Two slanting struts hold the control box of a plastering machine. Each is a thin tube standing in a thicker one, and this piece joins them. Datum: the upper end of the thicker tube.

- Lower tube: 28 mm outside, 25 mm inside, stainless. The joint to it is permanent. Its foot is pressed shut, and a 4.5 mm cross hole 310 mm below the datum drains it.
- Upper tube: 20 mm outside. It passes right through and ends 35 mm below the datum.
- An M6 cross bolt with a wing nut pins the upper tube 15 mm above the datum, so that it comes out by hand.
- When someone hauls on the control box, the joint sees 40 N m of bending and 500 N along the strut.
- It is in plain view, gets splashed with mortar and is hosed daily.

The makers need 300 a year.

Bending is the real load, so the upper tube needs a long hold. I give it a 20.3 mm bore running 60 mm: 30 mm in a head above the lower tube and 30 mm in a spigot inside it. The spigot is 24.7 mm across for the 25 mm tube and is welded in. Its wall is only 2.2 mm, but the section still takes 40 N m at about 50 MPa.

The head is 36 mm across, which gives the weld a shoulder to sit on and the wing nut a solid body to clamp against. The 6.6 mm cross hole lies halfway up it. It is drilled after welding, so that heat can't pull it out of line.

All of it is round, so it is turned and bored from 304 bar, which welds to the tube and needs no paint. Chamfers at both mouths of the bore lead the tube in, and the open bore drains into the lower tube and out through its cross hole.

The part in OpenSCAD (millimetres):

```openscad
// Strut collar. Its spigot is welded in the lower tube; the upper tube is bolted in its bore.

$fn = 96;

CLEAR_6 = 6.6;
LEAD_IN = 0.5;
TUBE_PLAY = 0.3;
LOWER_D = 28;
UPPER_D = 20;
STRUT_WALL = 1.5;
STRUT_COLLAR_D = 36;
STRUT_COLLAR_H = 30;
STRUT_SPIGOT = 30;

spigot = LOWER_D - 2 * STRUT_WALL - TUBE_PLAY;
bore = UPPER_D + TUBE_PLAY;
eps = 0.01;

// A half section of [diameter, length] corners, revolved.
module turned(corners) {
    rotate_extrude()
        polygon([for (c = corners) [c[0] / 2, c[1]]]);
}

module strut_collar() {
    difference() {
        turned([
            // Spigot and collar, from the spigot's tip.
            [spigot - 2, -STRUT_SPIGOT],
            [spigot, 1 - STRUT_SPIGOT],
            [spigot, 0],
            [STRUT_COLLAR_D - 2, 0],
            [STRUT_COLLAR_D, 1],
            [STRUT_COLLAR_D, STRUT_COLLAR_H - 1],
            [STRUT_COLLAR_D - 2, STRUT_COLLAR_H],
            // Bore, back down to the tip.
            [bore + 2 * LEAD_IN, STRUT_COLLAR_H],
            [bore, STRUT_COLLAR_H - LEAD_IN],
            [bore, LEAD_IN - STRUT_SPIGOT],
            [bore + 2 * LEAD_IN, -STRUT_SPIGOT]
        ]);

        // Bolt hole, across the collar.
        translate([-STRUT_COLLAR_D / 2 - eps, 0, STRUT_COLLAR_H / 2])
            rotate([0, 90, 0])
                cylinder(d = CLEAR_6, h = STRUT_COLLAR_D + 2 * eps);
    }
}

strut_collar();
```
